- Feeds 160 A into a two-pole breaker whose poles work in parallel.
- Datum: the breaker's middle at the level of its terminals; x to the front, y up, z out of the cabinet.
- Terminals: the breaker's rear end face is at x = −42.5. Two tunnels at y = ±13.5, 13.4 wide, 3 high and 15.5 deep, each with a clamping screw.
- Supply: a copper bar, 20 x 3, whose front face is at x = −117.2. It has two 8 mm holes at y = 0, z = −46 and −66, for M6 bolts.
- The bolts go in from the rear; nobody can hold a nut in front.
- Copper should stay under 3.5 A/mm² between joints.
- Sealed, warm air. The part is live, and tools come near it.
- Needed: 10,000 a year.

Joining the poles and turning the corner in one piece saves a bolted joint at 160 A. I blank it from 2.5 mm copper and bend it once. Copper of 3 mm, like the supply bar's, would have no play in the tunnels, which are 3 mm high too, so the tin or a plus tolerance would keep the prongs out. At 2.5 mm they have 0.5 mm of play, and the clamping screws take it up.

Two prongs, each 13 mm wide, reach 15 mm into the tunnels. They carry 80 A each, or 2.5 A/mm². A yoke 20 mm wide joins them 1.5 mm behind the breaker. From there a single leg, 20 x 2.5, takes the full current at 3.2 A/mm², still under 3.5.

The leg runs back to the supply bar, turns 90 degrees with a 2.5 mm inside radius and lies flat on the bar's front face. It ends 10 mm past the second bolt, so both bolts press on full overlap.

Its two holes are 8.7 mm, for M6 press nuts, since no spanner reaches that side. The fork is tinned for the joints and epoxy coated between them, so a slipped tool finds little bare copper.

CAD program (build123d, mm):

```python
"""Inlet fork. The origin lies 36 mm further out than the brief's datum: the terminals are at z = -36."""

from build123d import *

SIDES = (-1, 1)
CLINCH_HOLE = {3: 4.2, 4: 5.4, 5: 6.4, 6: 8.7}
WIDTH = 450
X_SIDE = WIDTH / 2
CELL_H = 204.6
POLE_H = 2.6
MODULE_Y = -112
Z_POLE = CELL_H + POLE_H
LINK_T = 2
TERMINAL_Y = MODULE_Y + Z_POLE + LINK_T
POCKET_DEPTH = 28
BREAKER_Y, BREAKER_Z = -20, 802
BREAKER_L = 85
BREAKER_W = 54
Z_TUNNEL = -36
BAR_W = 20
BAR_T = 2.5  # the breaker's tunnels are 3 high
PRONG_W, PRONG_L = 13, 15
LAP_X = (-115, -95)


def frame(origin, x_dir, z_dir):
    return Plane(origin, x_dir, z_dir).location


def spot(place, *point):
    """A point of a frame, in the frame that holds it."""
    return list((place * Pos(*point)).position)


LEFT = frame((-X_SIDE, 0, 0), (0, -1, 0), (-1, 0, 0))
POCKET = LEFT * Pos(-BREAKER_Y, BREAKER_Z, -POCKET_DEPTH)


def outline(points, radius=0):
    clockwise = sum(a[0] * b[1] - a[1] * b[0] for a, b in zip(points, points[1:] + points[:1])) < 0
    with BuildSketch() as sketch:
        with BuildLine():
            Polyline(*(points[::-1] if clockwise else points), close=True)
        make_face()
        if radius:
            fillet(sketch.vertices(), radius)
    return sketch.sketch


def span(x0, x1, y0, y1, radius=0):
    return outline([(x0, y0), (x1, y0), (x1, y1), (x0, y1)], radius)


def bent(points, thickness, radius=None):
    """The section of a bent strip about its middle line; the inside radius is one thickness unless given."""
    with BuildSketch() as sketch:
        with BuildLine():
            FilletPolyline(*points, radius=(radius or thickness) + thickness / 2)
        trace(line_width=thickness)
    return sketch.sketch


side = -1
y = TERMINAL_Y - BAR_T / 2
z = BREAKER_Z

holes = [spot(POCKET.inverse(), x, y, z) for x in LAP_X]
reach, level, end = holes[1][0], holes[1][1], holes[1][2] - BAR_W / 2
tip, yoke, half = BREAKER_L / 2 - PRONG_L, BREAKER_L / 2 + 1.5, BREAKER_W / 4 + PRONG_W / 2
with BuildPart() as fork:
    with BuildSketch(Plane.XZ):
        add(bent([(side * tip, Z_TUNNEL), (reach, Z_TUNNEL), (reach, end)], BAR_T))
    extrude(amount=BREAKER_W, both=True)
    with BuildSketch() as flat:
        add(span(side * yoke, side * (yoke + BAR_W), min(-half, level - BAR_W / 2), half))
        add(span(side * yoke, reach + side * BAR_W, level - BAR_W / 2, level + BAR_W / 2))
        for pole in SIDES:
            add(span(side * tip, side * yoke, pole * (half - PRONG_W), pole * half))
        fillet(flat.vertices(), 1.5)
    extrude(amount=end - 1, dir=(0, 0, 1), mode=Mode.INTERSECT)
    with Locations(*[Pos(*hole) * Rot(0, 90, 0) for hole in holes]):
        Hole(CLINCH_HOLE[6] / 2)

result = fork.part
```
